Cover over the left sprung wheel arm of a cleaning robot; 60,000 a year. Datum: body centre at floor level, x outboard, y rearward.

- Cap the arm's pivot at y −29.5, z 35: journals 27.2 mm at x 84.5 to 86.5 and 8 mm at x 122 to 124. Lower half-bearings end at z 35.
- Clear a 63 × 17 tyre centred at (97, 18.3, 31), and the gear case outboard of it, x 106 to 121. Both swing down 33°.
- Stop the arm at the case's top, z 46.7 above the axle, against 19 N.
- Anchor a spring, 67.3 mm between hooks and 7.6 N, from the arm's 3 mm post at (112.6, −35.8, 55.6).
- Hold a 12.8 × 7.5 × 5 switch. At full drop the arm's finger, rear face y −19.6, z 58, presses it 2.6 mm.
- Screw posts: (80, −4), (80, 51), (128.5, 32), top z 18.5.
- Stay below z 66.8 over the wheel; keep exhaust air out of the well.

Bearing caps, stop, spring anchor and switch seat must all agree with one pivot, so I put them into one ABS moulding. Its front half ends at the pivot's height and closes the bearings with half-bores of 27.5 and 8.3 mm.

The roof over the arm lies at z 55.8, low enough for finger and spring post to reach through a slot. Only the tyre gets a higher arch, of 33.7 mm radius and 1.7 mm wall. That leaves about 2 mm round the tyre and ends at z 66.4.

The stop is a block straight above the axle, so the 19 N goes straight up into the roof. It lies about 22 mm outboard of the tyre's middle, and the two journals hold the arm against that twist. The spring hooks round a 2 mm bar at the slot's rear end, grooved underneath to keep the hook in place. The switch sits on the roof over a peg and one screw post. Behind the bearings the walls reach down to the robot's floor and keep the exhaust out at the sides.

At the roof a wall and a film do so. Round finger and spring post the slot is 16 × 23 mm, and with arm and spring in it about 2 cm² would stay open into the well. The two wells together would thus open more than the robot's two exhaust grilles, which have 2.8 cm² behind foam. Air would also get between the stretched spring's coils, along the 6 × 46 mm of slot behind. So a 1.2 mm wall stands on the roof round the whole slot and the switch, back past the spring's bar, and runs into the tyre's arch.

Once spring, switch and leads are in, a 0.2 mm polyester film is stuck on the wall's rim and turned up against the arch. It is sticky only along its edges, and the exhaust's own pressure holds it down. At z 63.8 it clears the finger, which sweeps up to z 62.4, the switch's screw head at z 62.6 and the top shell's ceiling at z 65. Only a notch of 2 × 5 mm for the switch's leads stays open, about 0.1 cm² a well. A new spring or switch calls for a new film.

The side cliff sensor's lead would cross the wall's front outer corner at z 59.4. I ask the wiring's designer to lay it round the outside, through (124, −42.7), where 3 mm are free between the wall and the top shell's skirt.

CAD program (CadQuery, mm):

```python
"""Left wheel housing."""

from math import asin, cos, degrees, radians, sin
import cadquery as cq

SIDES = (1, -1)
WALL, DRAFT, FINE = 2, 1, 0.6  # moulded wall; draft on walls, and on ribs and deep pockets
PILOT = {2.2: 1.75, 2.6: 2.1, 2.9: 2.3}  # cored holes for thread-forming screws
CLEAR = {2.2: 2.5, 2.6: 3, 2.9: 3.3}
HEIGHT = 70
BELLY = 10
FLOOR = 12.8
TYRE_D = 62
WHEEL_WELL = (86.5, 108, 122, -23.8, 39, 51.5)  # x inboard, at the step, outboard; y front, at the step, rear
PIVOT_Y, PIVOT_Z, SWING = -29.5, 35, 33
CASE_X = 106
CASE_R = 15.7
CENTRES = 16  # of each gear stage
ARM = 3 * CENTRES
ARM_REST = degrees(asin((TYRE_D / 2 - PIVOT_Z) / ARM))
AXLE_Y, AXLE_Z = PIVOT_Y + ARM * cos(radians(ARM_REST)), TYRE_D / 2
FINGER = (-9, 22.5)
JOURNAL_D, STUB_D = 27.2, 8
HOOD_FRONT, HOOD_STEP, HOOD_ROOF, ARCH_R, ARCH_WALL = -48, -12, 55.8, 33.7, 1.7  # the arch clears the fitted tyre by 2
HOOD_EARS, HOOD_EAR_Z = [(80, -4), (80, 51), (128.5, 32)], 18.5
SPRING_X = 112.6
SPRING_END = 28
SPRING_BAR = 2
DROP_SWITCH_X = 103
DROP_PRESS = 2.6
DROP_TRAVEL = 3.6
SWITCH_DEPTH = 7.5
SWITCH_HOLES = (3.25, 2.2)
SCREEN_X, SCREEN_TOP, SCREEN_WALL = 94.6, 63.8, 1.2  # wall round slot and switch: its inboard face, its rim under the film
LOBE_D = 6.4


def arm_point(point, swing=0):
    """Where a point of the arm lies, as (y, z)."""
    a = radians(ARM_REST - swing)
    y, z = point
    return PIVOT_Y + y * cos(a) - z * sin(a), PIVOT_Z + y * sin(a) + z * cos(a)


DROP_SWITCH_Y = arm_point(FINGER, SWING)[0] + LOBE_D / 2 - DROP_PRESS + DROP_TRAVEL + SWITCH_DEPTH / 2  # middle of the switch's body
DROP_PEG, DROP_SCREW = [(DROP_SWITCH_X + s * SWITCH_HOLES[0], DROP_SWITCH_Y + SWITCH_HOLES[1]) for s in SIDES]


def level(z):
    return cq.Workplane("XY", origin=(0, 0, z))


def block(x0, y0, x1, y1, z0, z1, angle=0, r=0):
    """A block on z0 with corners of radius r; it narrows upwards by the draft angle."""
    base = cq.Sketch().rect(x1 - x0, y1 - y0)
    if r:
        base = base.vertices().fillet(r)
    return (
        cq.Workplane("XY", origin=((x0 + x1) / 2, (y0 + y1) / 2, z0))
        .placeSketch(base)
        .extrude(z1 - z0, taper=angle)
    )


def arch(r, foot, x0, x1):
    """Round the seated wheel, from x0 to x1; its legs have draft."""
    top = AXLE_Z + r
    profile = (
        cq.Sketch()
        .polygon([(r + 0.3, foot), (r - 0.4, top), (0.4 - r, top), (-r - 0.3, foot), (r + 0.3, foot)])
        .vertices(">Y")
        .fillet(r - 1)
    )
    return cq.Workplane("YZ", origin=(x0, AXLE_Y, 0)).placeSketch(profile).extrude(x1 - x0)


x0, x1, x2, _, y1, _ = WHEEL_WELL
lever = [arm_point(FINGER, swing)[0] for swing in (0, SWING)]

body = block(x0 - WALL, HOOD_FRONT, x2 + WALL, y1 + 3.2, FLOOR, HOOD_ROOF, FINE, 2)
body = body.union(
    arch(ARCH_R + ARCH_WALL, FLOOR, x0 - 3, x1 + 3)
    .intersect(block(x0 - WALL, -20, x1 + WALL, 60, FLOOR, HEIGHT, FINE))
)
ear_height = HOOD_EAR_Z + 1.8 - FLOOR
ear_webs = [(x + (4 if x < x0 else -4.2), y - (3 if y > y1 else 0)) for x, y in HOOD_EARS]
body = body.union(level(FLOOR).pushPoints(HOOD_EARS).circle(9.6 / 2).extrude(ear_height, taper=DRAFT))
body = body.union(level(FLOOR).pushPoints(ear_webs).rect(3, 4).extrude(ear_height, taper=DRAFT))

# A wall round slot and switch runs into the arch; a film stuck on its rim keeps the exhaust out. It is notched for the switch's leads
front, outer, rear, t = lever[0] - 4.4, x2 - 0.5, SPRING_END + 4.6, SCREEN_WALL
screen = (
    block(SCREEN_X, front - t, SCREEN_X + t, AXLE_Y - 10, HOOD_ROOF, SCREEN_TOP, FINE)
    .union(block(SCREEN_X, front - t, outer + t, front, HOOD_ROOF, SCREEN_TOP, FINE))
    .union(block(outer, front - t, outer + t, rear + t, HOOD_ROOF, SCREEN_TOP, FINE))
    .union(block(x1, rear, outer + t, rear + t, HOOD_ROOF, SCREEN_TOP, FINE))
)
body = body.union(screen)
body = body.cut(
    level(HOOD_ROOF + 3)
    .center(SCREEN_X + t / 2, DROP_SWITCH_Y + 9.9)
    .rect(3, 2)
    .extrude(SCREEN_TOP + 1 - HOOD_ROOF - 3)
)

# Room for the wheel
body = body.cut(block(x0, HOOD_FRONT + 1.8, x2, y1 + 1.3, FLOOR - 1, HOOD_ROOF - 1.8, FINE, 0.5))
body = body.cut(
    arch(ARCH_R, BELLY, x0 - 1, x1 + 1)
    .intersect(block(x0, -20, x1, 60, FLOOR - 1, HEIGHT, FINE))
)

# The housing's front half ends at the pivot's height, on the saddles
body = body.cut(
    cq.Workplane("YZ", origin=(40, 0, 0))
    .polyline([(-80, 0), (HOOD_STEP + 0.6, 0), (HOOD_STEP - 1.2, PIVOT_Z), (-80, PIVOT_Z)])
    .close()
    .extrude(130)
)

# upper stop of the arm
body = body.union(
    cq.Workplane(cq.Plane(origin=(x2 - 2.2, AXLE_Y, HOOD_ROOF - 1), xDir=(1, 0, 0), normal=(0, 0, -1)))
    .rect(5, 1.6)
    .extrude(HOOD_ROOF - 1 - (AXLE_Z + CASE_R - 0.04), taper=FINE)
)
body = body.union(level(HOOD_ROOF - 5).pushPoints([DROP_SCREW]).circle(4.6 / 2).extrude(4, taper=-FINE))
body = body.union(level(HOOD_ROOF).pushPoints([DROP_PEG]).circle(1.9 / 2).extrude(3))

# Bores for the arm's journal and stub
body = body.cut(cq.Workplane("YZ", origin=(x0 - 4, PIVOT_Y, PIVOT_Z)).circle((JOURNAL_D + 0.3) / 2).extrude(5))
body = body.cut(cq.Workplane("YZ", origin=(x2 - 1, PIVOT_Y, PIVOT_Z)).circle((STUB_D + 0.3) / 2).extrude(4))

# Slit for the lever and its spring
z0, z1 = HOOD_ROOF - 6, HOOD_ROOF + 0.5
body = body.cut(
    block(CASE_X - 0.6, lever[0] - 4.2, x2 - 0.7, lever[1] + 4.6, z0, z1)
    .union(block(SPRING_X - 3, lever[0], SPRING_X + 3, SPRING_END, z0, z1))
)
body = body.cut(level(z0).center(SPRING_X, SPRING_END + SPRING_BAR + 1.2).rect(2, 2.4).extrude(z1 - z0))
body = body.cut(level(z0).pushPoints([DROP_SCREW]).circle(PILOT[2.2] / 2).extrude(z1 - z0))

# The spring's bar stands a little above the roof, and is grooved underneath for the hook
body = body.union(
    block(x1 + 1, SPRING_END, SPRING_X + 4.5, SPRING_END + SPRING_BAR, HOOD_ROOF, HOOD_ROOF + 1.4)
)
body = body.cut(
    level(HOOD_ROOF - 2).center(SPRING_X, SPRING_END + SPRING_BAR / 2).rect(2, SPRING_BAR + 1).extrude(1.4)
)

body = body.cut(level(FLOOR).pushPoints(HOOD_EARS).circle(6.3 / 2).extrude(HOOD_EAR_Z - FLOOR, taper=DRAFT))
body = body.cut(level(FLOOR).pushPoints(HOOD_EARS).circle(CLEAR[2.6] / 2).extrude(HOOD_EAR_Z + 2 - FLOOR))

result = body
```
